In a robot forearm, this part hangs the wrist servo from the forearm's turning shaft. The datum is the wrist's axis, on the forearm's centre line. The shaft's end face lies 104.5 mm up, with four M2.5 screws on a 9 mm circle and two 2 mm dowels across it. The servo is 20 mm wide and reaches 28 mm up; each flank has two M2.5 threads, 18 mm up and 5 mm to either side of the middle. Between servo and shaft it must carry a circuit board on 4 mm spacers, fixed 37 and 89 mm up, and the outer shells' screws, 38 and 74 mm up and 5 mm off the middle, on both sides. The shells leave 27 mm across the servo's flanks. The shaft can twist with 3 N m. Forty a year, indoors.

With 20 mm of servo in 27 mm of room, each side has 3.5 mm for structure and screw heads. I mill a U from an aluminium block: 25 mm across, 18 mm deep and 91.5 mm long, with legs of 2.4 mm. The slot is 0.2 mm wider than the servo and flares at its mouth, so the servo slides in. Its four screws are countersunk, because heads on the legs would meet the shells.

The 5 mm end plate is bolted to the shaft, and the two dowels take the torque. At 3 N m each leg pushes sideways with 3,000 / 22.6 = 133 N, over 81.5 mm from the servo's screws to the end plate: 84 MPa in a section of 2.4 × 18 mm, about a third of the alloy's yield.

One leg has threads for the board, and the other has 5 mm holes opposite them for the screwdriver. The shells' screws go into threads in both legs. The slot's corners have a 3.2 mm radius for a 6 mm cutter.

The model, in build123d:

```python
"""Wrist bracket. The origin is the datum on the wrist's axis; y runs up the forearm, and z along that axis."""

import math
from collections import namedtuple
from build123d import *

UPPER_ARM = 205
FOREARM = 190
BoxServo = namedtuple("BoxServo", "wide high tail horn_d proud horn_circle screw idler")
RoundServo = namedtuple("RoundServo", "d long horn_d proud horn_circle screw flange_circle rear bore bearing")
Bearing = namedtuple("Bearing", "bore outside wide ring flange flange_t", defaults=[0, 0])
B6805 = Bearing(25, 37, 7, 28.8)
B6802 = Bearing(15, 24, 5, 17.9)
B688 = Bearing(8, 16, 5, 10.6, 18, 1.1)
B685 = Bearing(5, 11, 5, 6.9, 12.5, 1)
BOX_L, BOX_M, BOX_S = BoxServo(32, 42, 46, 24, 2, 16, 3, B688), BoxServo(28, 34, 44, 22, 2.5, 16, 3, B688), BoxServo(20, 26, 28, 16, 2, 10.5, 2.5, B685)
ROUND_L, ROUND_M = (RoundServo(48, long, 28, 3, 16, 3, 42.5, (19.5, 7), 9, B6805) for long in (50, 34))
ROUND_S = RoundServo(34, 36, 17.5, 2.5, 9, 2.5, 29, (7, 7), 0, B6802)
FLANK_HOLE = 10
PITCH = {2: 0.4, 2.5: 0.45, 3: 0.5, 4: 0.7, 5: 0.8, 6: 1, 8: 1.25}  # ISO coarse threads
CLEAR = {2: 2.4, 2.5: 2.9, 3: 3.4, 4: 4.5, 5: 5.5, 6: 6.6, 8: 9}
FLANGE_DOWEL, DOWEL_PLAY = {3: (3, 10), 2.5: (2, 6)}, 0.02  # by a flange's screw: the two dowels that centre it and take its torque
BRACKET_PLAY = 0.2
FLARE = (2, 0.7)
FORK_REACH = 27
FORK_BASE = 6
ADAPTER_T = 5
BRACKET = {BOX_M: (9, 3, 26), BOX_S: (5, 2.5, 18)}  # end plate, leg, width
WRIST_POSTS = (-116, -152)
SERVO_BOARD_HOLE = 26
HAND_BOARD_Z = -127
X = Vector(1, 0, 0)
Y = Vector(0, 1, 0)


def polar(radius, angle):
    return radius * math.cos(math.radians(angle)), radius * math.sin(math.radians(angle))


def circle_of(d, first=45):
    """Four holes on a circle."""
    return [polar(d / 2, first + 90 * k) for k in range(4)]


def facing(origin, normal):
    return Plane(origin, z_dir=normal)


def turned(profile, plane=Plane.XY):
    """A solid of revolution about the normal of a plane, from (radius, height) corners."""
    with BuildPart() as solid:
        with BuildSketch(Plane(plane.origin, plane.x_dir, -plane.y_dir)):
            Polygon(*profile, align=None)
        revolve(axis=Axis(plane.origin, plane.z_dir))
    return solid.part


TWIST_Z = -BOX_L.tail - ADAPTER_T - ROUND_M.long  # the front face of each twist servo, in its link
FOREARM_TWIST_Z = -FORK_REACH - FORK_BASE - ROUND_S.long


def cartridge(servo):
    """Heights above a round servo's face: the top of the bearings, of the housing and of the shaft."""
    top = servo.proud + 2 * servo.bearing.wide
    return top, top + servo.proud - 0.5, top + 2 * servo.proud - 1


Drilling = namedtuple("Drilling", "at along size depth kind through", defaults=[True])
SUNK_HEAD, DRILL_POINT = 2.24, 0.3  # diameters: ISO 10642 head, length of a 118 degree point


def drilled(holes):
    cutters = []
    for h in holes:
        r = CLEAR[h.size] / 2 if h.kind in ("clear", "sunk") else h.size / 2
        mouth = [(SUNK_HEAD * h.size / 2, 0), (r, SUNK_HEAD * h.size / 2 - r)] if h.kind == "sunk" else [(r, 0)]
        end = [(r, h.depth), (0, h.depth + 2 * r * DRILL_POINT * (h.kind == "ream" and not h.through))]
        if h.kind == "tap" and not h.through:
            core, floor = r - PITCH[h.size] / 2, h.depth + 3 * PITCH[h.size]
            end = [(r, h.depth), (core, h.depth), (core, floor), (0, floor + 2 * core * DRILL_POINT)]
        cutters.append(turned([(0, 0), *mouth, *end], facing(h.at, h.along)))
    return cutters


def dowel_spots(d):
    return circle_of(d, 0)[::2]


def dowel_holes(servo, plane, depth, fit, through=True):
    """The reamed holes of a flange's dowels, from a face inward; fit is what they are over the dowels."""
    return [Drilling(plane.from_local_coords(at), -plane.z_dir, FLANGE_DOWEL[servo.screw][0] + fit, depth, "ream", through) for at in dowel_spots(servo.horn_circle)]


FORK_ROOT_R = 3.2
BRACKET_TOP = {BOX_M: UPPER_ARM + TWIST_Z - cartridge(ROUND_M)[2], BOX_S: FOREARM + FOREARM_TWIST_Z - cartridge(ROUND_S)[2]}


def flank_spots(servo):
    """(y, z) of the tapped holes in a box servo's flanks."""
    return [(servo.tail - FLANK_HOLE, s * (servo.high / 2 - 8)) for s in (1, -1)]


def bracket_holes(servo, twist, kind):
    plate, leg, _ = BRACKET[servo]
    return [*(Drilling((x, BRACKET_TOP[servo], z), -Y, twist.screw, plate, "clear") for x, z in circle_of(twist.horn_circle)),
            *(Drilling((s * (servo.wide / 2 + leg), y, z), X * -s, servo.screw, leg, kind) for s in (1, -1) for y, z in flank_spots(servo)),
            *dowel_holes(twist, Plane((0, BRACKET_TOP[servo], 0), X, Y), plate, DOWEL_PLAY)]


HAND_BOARD_SPOTS = [FOREARM + HAND_BOARD_Z + s * SERVO_BOARD_HOLE for s in (1, -1)]
WRIST_LEG_X, WRIST_LEG_T = BOX_S.wide / 2 + BRACKET[BOX_S][1], BRACKET[BOX_S][1]
WRIST_BRACKET_HOLES = [*bracket_holes(BOX_S, ROUND_S, "sunk"), *(Drilling((s * WRIST_LEG_X, FOREARM + z, -5), X * -s, 2.5, WRIST_LEG_T, "tap") for s in (1, -1) for z in WRIST_POSTS),
                       *(Drilling((s * WRIST_LEG_X, y, 0), X * -s, size, WRIST_LEG_T, kind) for s, size, kind in ((1, 2.5, "tap"), (-1, 5, "plain")) for y in HAND_BOARD_SPOTS)]
servo = BOX_S
holes = WRIST_BRACKET_HOLES

(plate, leg, wide), top, end, slot = BRACKET[servo], BRACKET_TOP[servo], servo.tail - FLANK_HOLE - 5, servo.wide + BRACKET_PLAY
with BuildPart() as part:
    with BuildSketch():
        with Locations((0, (top + end) / 2)):
            Rectangle(servo.wide + 2 * leg, top - end)
        with Locations((0, (top - plate) / 2)):
            RectangleRounded(slot, top - plate, FORK_ROOT_R, mode=Mode.SUBTRACT)
        chamfer([v for v in vertices().group_by(Axis.Y)[0] if abs(v.X) < slot / 2 + 0.1], FLARE[1])
    extrude(amount=wide / 2, both=True)
    add(drilled(holes), mode=Mode.SUBTRACT)

result = part.part
```
